The power switches of a cell sorter sit in an upright folded steel channel, welded behind an opening in the 2 mm steel side wall. The channel is open at its top and bottom, and each gap, 56 mm wide and 12 mm deep, would let a finger reach the mains wiring inside. This part shuts one such end and meets the wall. Measured from the instrument's front left corner on the bench, the wall's inner face is at x = 2, the channel's outside spans y 101–161 and its back is at x = 16; its ends are at z = 432 and 569. With two to an instrument, 400 are needed a year.

A flat rectangle is enough to close the gap, as the channel's ends are cut square. It measures 64 x 16 mm and is laser-cut from 2 mm DC01, the same kind of steel sheet as its neighbours, so it welds to the wall easily.

It is deliberately larger than the channel. It stands out by 2 mm on both sides and at the back, so the gap stays shut even if the channel sits a millimetre off its place.

The fourth edge butts against the wall's inner face at x = 2 and is welded there, so nothing shows from outside except the closed end of the recess. With no holes or bends, the piece has no left or right and fits either end.

The model, in CadQuery:

```python
"""Recess end. x and y are the instrument's; z = 0 is the piece's underside, which sits at z = 430 or 569 in the instrument."""

import cadquery as cq

T = 2
SWITCH_Y, SWITCH_DEEP, SWITCH_WIDE = 131, 14, 56

result = (
    cq.Workplane("XY", origin=(T, SWITCH_Y, 0))
    .box(SWITCH_DEEP + T, SWITCH_WIDE + 4 * T, T, centered=(False, True, False))
)
```
